We need a contact that cuts through a wire's insulation and grips the copper when the wire is punched down on it, with no stripping. Copper is 0.51 to 0.64 mm, solid, in cores up to 1.45. Current 1.5 A.

It stands in a plastic block on a circuit board; z is from the board's top. The block's floor is 2 thick, with a slot of 1.3 × 0.5 through it that must hold the contact before soldering. Above the floor, grooves guide its edges: 2.9 apart at the floor, 3.1 at the top, at least 0.69 wide. The wire crosses square to it and stops with its core's underside at z 7. The block is open above, and its throat begins at z 11. Below, the board is 1.6 thick with a plated hole of 1.2.

There are 96 in each product and 20,000 products a year: 1,920,000.

At nearly two million a year the contact should be flat and need no bending: 0.5 mm phosphor bronze, cut in a progressive die and tin plated.

Two arms stand either side of a 0.4 slot. A V at the top, 1.6 wide and 1.1 deep, centres the wire and cuts the insulation. Copper of 0.51 to 0.64 spreads each arm 0.055 to 0.12. The slot runs down to z 3.2, about 4.5 below the wire, to give the arms length. Even so, a beam sum puts the thickest wire beyond yield, so the arms may set; a thin wire punched in after a thick one has to be tested.

The body is 2.8 wide at the floor and 2.5 at the top, inside the grooves. Its shoulders rest on the block's floor and take the blow. The 1.3 stem has a 0.1 barb on each edge to hold it. The tail, 0.8 × 0.5 with a pointed end, passes the hole and stands 0.4 out for solder.

The model, in FreeCAD:

```python
"""IDC blade."""

import FreeCAD as App
import Part
from FreeCAD import Vector

LEG_L = 2
BLOCK_FLOOR = 2
BLADE_T, BLADE_W, BLADE_H = 0.5, (2.8, 2.5), 10.3  # square to the wire; width at the root and at the top
BLADE_SLOT, BLADE_SLOT_Z, BLADE_V = 0.4, 3.2, (1.6, 1.1)
STEM_W, STEM_TAIL, STEM_POINT, BARB, BARB_Z = 1.3, 0.8, 0.5, 0.1, 1  # a barb on each edge of the stem bites into the block's floor


def mirrored(corners):
    """Corners reflected in x = 0, in the opposite order."""
    return [(-x, z) for x, z in corners[::-1]]


def edges_at(shape, x, z):
    """Edges along Y at (x, z) and (-x, z)."""
    centres = [(e, e.CenterOfMass) for e in shape.Edges]
    return [e for e, c in centres if abs(abs(c.x) - x) < 1e-4 and abs(c.z - z) < 1e-4]


BLADE_HALF = [(STEM_POINT / 2, -LEG_L), (STEM_TAIL / 2, STEM_POINT - LEG_L), (STEM_TAIL / 2, 0), (STEM_W / 2 + BARB, BARB_Z), (STEM_W / 2, BARB_Z),
              (STEM_W / 2, BLOCK_FLOOR), (BLADE_W[0] / 2, BLOCK_FLOOR), (BLADE_W[1] / 2, BLADE_H), (BLADE_V[0] / 2, BLADE_H),
              (BLADE_SLOT / 2, BLADE_H - BLADE_V[1]), (BLADE_SLOT / 2, BLADE_SLOT_Z)]
BLADE = BLADE_HALF + mirrored(BLADE_HALF)

outline = Part.makePolygon([Vector(x, -BLADE_T / 2, z) for x, z in BLADE + BLADE[:1]])
blade = Part.Face(outline).extrude(Vector(0, BLADE_T, 0))

# outer corners of the tips
blade = blade.makeFillet(0.2, edges_at(blade, BLADE_W[1] / 2, BLADE_H))

# corners at the foot of the slot
blade = blade.makeFillet(0.19, edges_at(blade, BLADE_SLOT / 2, BLADE_SLOT_Z))

result = blade
Part.show(result)
```
